- Middle bone of a robot finger, 15 mm wide, between two hinges.
- Datum: the root hinge axis; y toward the back, z toward the tip.
- Root: a 2 mm pin, fixed in this part, turns in cheeks 10.7 mm apart. A 1 mm drive link runs along the inside of each cheek, to a 2 mm pin at y −3.9, z 3.3. The pair pulls with up to 540 N.
- Another 2 mm pin, fixed in the cheeks, crosses at y 2.7, z 1.5 with the finger straight. The segment bends by 103° past it.
- End hinge at y 3.2, z 25.8: the fingertip's cheeks are 10.3 mm apart, and its 2 mm pin turns in bushes 3 mm outside. A torsion spring 4.1 mm across sits on it.
- A 2 mm thick link runs lengthwise in the middle plane to the fingertip.
- A sensor lead with a 2.5 mm wide tab must pass through.
- A soft pad covers the palm side.
- 8,000 a year.

8,000 a year pay for a die-casting tool. The casting parts between palm and back, with 1.5° of draft on its sides and a core from the end hinge; hinges, slot and holes are machined afterwards.

The root narrows to 8.2 mm, so that a link fits on each side of it. The fixed pin stands only 3.1 mm from the hinge, so the root's boss has a radius of 1.95 mm and a hollow beside it. The drive links' pin sits in an ear of 2.1 mm radius. With 5.5 mm of metal along the pin, 540 N gives 49 MPa of bearing pressure.

A slot 2.7 mm wide runs the whole length for the tip link, open to the palm and partly closed by the pad. The back wall behind it is 2.7 mm thick and joins the two sides. The lead has its own 3 mm hole beside the slot, and the spring a pocket 6.2 mm wide at the end hinge.

The part in build123d (millimetres):

```python
"""Middle segment."""

from functools import cache
from math import asin, atan2, cos, dist, pi, radians, sin, tan
from build123d import *

PIN = 2
PIN_HOLE = PIN
PIN_MOUTH = 2.3
LEAD_IN = 0.3
PIN_BUSH = (3, 1.5)
DRAFT, CORE_DRAFT, CORE_ROUND = 1.5, 2, 0.8  # degrees of draft outside and inside, radius at the core's end
LEAN = tan(radians(DRAFT))
SPRING_ROOM = 3.1
PAD_SUNK = 0.6
PAD_DRAFT = 3.5
DIP = (3.2, 25.8)
MIDDLE_PIN = (-3.9, 3.3)
PLATE = 4.1
FINGER = 7.5
TIP_LINK_SLOT = 1.35
FIRST_SECTION, MIDDLE_SECTION = (-8, 10.7, 4, 5.5, 0), (-5, 10.2, 3.5, 5.5, 2)  # palm, back, their corner radii, and the parting
MIDDLE_EAR = 2.1
MIDDLE_SIDE = [(0, 0, 1.95), (2.8, 1.75, -1.3), (4.5, 0), (10.3, 0), (10.3, 25.4), (7.9, 26.9, -1.5), (*DIP, 3.3), (-1.3, 22.7, -1.6), (-5.1, 21.1), (-5.1, 6.5), (*MIDDLE_PIN, 1)]
MIDDLE_ROOT_STEP = [(-8, -6), (12, -6), (12, 0), (6.9, 1.7, -1.7), (0, 0, 5.35), (*MIDDLE_PIN, 2.3), (-8, 5.8)]
MIDDLE_END_STEP = [(-6, 21), (*DIP, 2.85), (7.6, 23.7, -1.7), (12, 25.4), (12, 32), (-6, 32)]
MIDDLE_TONGUE, MIDDLE_FLOOR, MIDDLE_SPRING_ROOM = 5, 7.5, 20.4
MIDDLE_CORE = ((2.8, -2.9, 4.1, 1.5), 29.6, 5)  # cored from the end joint: half width, palm, back and corner radius; from z, to z
MIDDLE_PAD = (7.5, 20.3, 1)
TOUCH_HOLE = 3
MIDDLE_LEAD = (3.5, 6.5)
MIDDLE_LEAD_END = 22


def across(x):
    """The plane of side outlines (y, z) at x; it faces +x."""
    return Plane.YZ.offset(x)


def front(y):
    """The plane of front outlines (x, z) at y; it faces the palm."""
    return Plane.XZ.offset(-y)


def level(z):
    return Plane.XY.offset(z)


def joined(runs, plane):
    """A face bounded by points and arcs (start, middle, end), with straight lines between them."""
    edges = []
    for run, after in zip(runs, runs[1:] + runs[:1]):
        if len(run) == 3 and dist(run[0], run[2]) > 1e-6:
            edges.append(Edge.make_three_point_arc(*run))
        if dist(run[-1], after[0]) > 1e-6:
            edges.append(Edge.make_line(run[-1], after[0]))
    face = Face(Wire(edges))
    return plane * (face if face.normal_at().Z > 0 else -face)


def outline(corners, plane=Plane.XY):
    """A polygon; a corner (u, v, r) is rounded."""
    runs = []
    for before, corner, after in zip(corners[-1:] + corners[:-1], corners, corners[1:] + corners[:1]):
        at = Vector(corner[:2])
        if len(corner) == 2:
            runs.append([corner])
            continue
        a, b = ((Vector(p[:2]) - at).normalized() for p in (before, after))
        half, r = radians(a.get_angle(b)) / 2, corner[2]
        runs.append([tuple(at + v)[:2] for v in (a * (r / tan(half)), (a + b).normalized() * (r / sin(half) - r), b * (r / tan(half)))])
    return joined(runs, plane)


def belt(wheels, plane=Plane.XY):
    """The outline that runs anticlockwise through points (u, v) and round circles (u, v, r); a negative r is a hollow."""
    wheels = [(*w, 0)[:3] for w in wheels]
    ways = [atan2(b[1] - a[1], b[0] - a[0]) - asin((b[2] - a[2]) / dist(a[:2], b[:2])) for a, b in zip(wheels, wheels[1:] + wheels[:1])]
    runs = []
    for (u, v, r), come, go in zip(wheels, ways[-1:] + ways[:-1], ways):
        sweep = (go - come) % (2 * pi) if r > 0 else -((come - go) % (2 * pi))
        runs.append([(u + r * sin(come + sweep * k), v - r * cos(come + sweep * k)) for k in (0, 0.5, 1)] if r else [(u, v)])
    return joined(runs, plane)


def oblong(u0, u1, v0, v1, plane=Plane.XY, r=0, r1=None):
    """A rectangle, its corners rounded by r at v0 and r1 at v1."""
    low, high = ((k,) if k else () for k in (r, r if r1 is None else r1))
    return outline([(u0, v0, *low), (u1, v0, *low), (u1, v1, *high), (u0, v1, *high)], plane)


def rounds(d, centres, plane=Plane.XY):
    return Sketch([plane * Face(Wire.make_circle(d / 2, Plane((*at, 0)))) for at in centres])


def spun(corners, plane=Plane.XY, centres=((0, 0),)):
    """Solids of revolution about the plane's normal, through corners (diameter, height)."""
    solid = Solid.revolve(outline([(d / 2, *rest) for d, *rest in corners], Plane.XZ), 360, Axis.Z)
    return [plane.location * Pos(*at) * solid for at in centres]


def lead_in(d, plane, centres=((0, 0),)):
    return spun([(0, 0), (d + 2 * LEAD_IN, 0), (0, -d / 2 - LEAD_IN)], plane, centres)


def pin_mouths(x, centres):
    """Lead-ins of small pins that come from the side that x lies on."""
    return [cone if x > 0 else cone.mirror(Plane.YZ) for cone in lead_in(PIN_MOUTH - 2 * LEAD_IN, across(abs(x)), centres)]


def both_sides(face, depth):
    """A side outline pushed outward by depth, and its mirror image."""
    solid = Solid.extrude(face, (depth, 0, 0))
    return [solid, solid.mirror(Plane.YZ)]


def through(face):
    """A side outline at x = 0, run right across a digit."""
    return Pos(-15, 0, 0) * Solid.extrude(face, (30, 0, 0))


def cross_holes(d, centres):
    return [through(face) for face in rounds(d, centres, across(0)).faces()]


def finger_section(half, sizes, z, grow=0.0):
    """Where the sizes end in a parting, the sides have draft from there."""
    palm, back, palm_r, back_r, *parting = sizes
    side = [(half + grow - sum(LEAN * abs(y - at) for at in parting), y, *r) for y, *r in ((palm - grow, palm_r + grow), *zip(parting), (back + grow, back_r + grow))]
    return outline([*side, *[(-x, *rest) for x, *rest in side[::-1]]], level(z))


def cored(sections):
    """A core along z through rectangles (z, half width, palm, back, corner radius)."""
    return Solid.make_loft([oblong(-half, half, palm, back, level(z), r).outer_wire() for z, half, palm, back, r in sections], ruled=True)


def drafted_core(size, start, end):
    """It has that size at z = start, and narrows toward its rounded end."""
    (half, palm, back, r), less = size, abs(end - start) * tan(radians(CORE_DRAFT))
    core = cored([(start, *size), (end, half - less, palm + less, back - less, r)])
    return core.fillet(CORE_ROUND, core.edges().filter_by_position(Axis.Z, end - 0.01, end + 0.01))


def pad_zone(pad):
    """Where a wrapped pad lies, seen from the side; its ends lean for the mould."""
    start, end, reach = pad
    near, far = ((y - FIRST_SECTION[0]) * tan(radians(PAD_DRAFT)) for y in (-14, reach))
    return outline([(-14, start + near), (reach, start + far, 1.6), (reach, end - far, 1.6), (-14, end - near)], across(0))


CUT, KEEP = Mode.SUBTRACT, Mode.INTERSECT


def pad_recess(half, section, pad):
    with BuildPart() as recess:
        add(through(pad_zone(pad)))
        extrude(finger_section(half, section, 0, -PAD_SUNK), 40, mode=CUT)
    return recess.part


@cache
def middle_skin():
    """The middle segment's outside as it is cast, but for its ends."""
    with BuildPart() as skin:
        extrude(finger_section(FINGER, MIDDLE_SECTION, -5), 40)
        add(pad_recess(FINGER, MIDDLE_SECTION, MIDDLE_PAD), mode=CUT)
    return skin.part


with BuildPart() as segment:
    add(middle_skin())
    add(through(belt(MIDDLE_SIDE, across(0))), mode=KEEP)
    extrude(belt([(0, 0, MIDDLE_SIDE[0][2]), (MIDDLE_SECTION[0] + 1, 7), (*MIDDLE_PIN, MIDDLE_EAR)], across(0)), PLATE, both=True)
    add(both_sides(belt(MIDDLE_ROOT_STEP, across(PLATE)), 5), mode=CUT)
    add(both_sides(belt(MIDDLE_END_STEP, across(MIDDLE_TONGUE)), 5), mode=CUT)
    add(drafted_core(*MIDDLE_CORE), mode=CUT)
    extrude(oblong(-TIP_LINK_SLOT, TIP_LINK_SLOT, -8, MIDDLE_FLOOR, level(-5)), 40, mode=CUT)
    extrude(oblong(-SPRING_ROOM, SPRING_ROOM, MIDDLE_SPRING_ROOM, 40, front(MIDDLE_FLOOR), 1.3), 15, mode=CUT)
    extrude(rounds(TOUCH_HOLE, [MIDDLE_LEAD], level(MIDDLE_LEAD_END)), -30, mode=CUT)
    add(cross_holes(PIN_HOLE, [(0, 0), MIDDLE_PIN]) + cross_holes(PIN_BUSH[0], [DIP]), mode=CUT)
    add(pin_mouths(PLATE, [(0, 0), MIDDLE_PIN]), mode=CUT)

result = segment.part
```
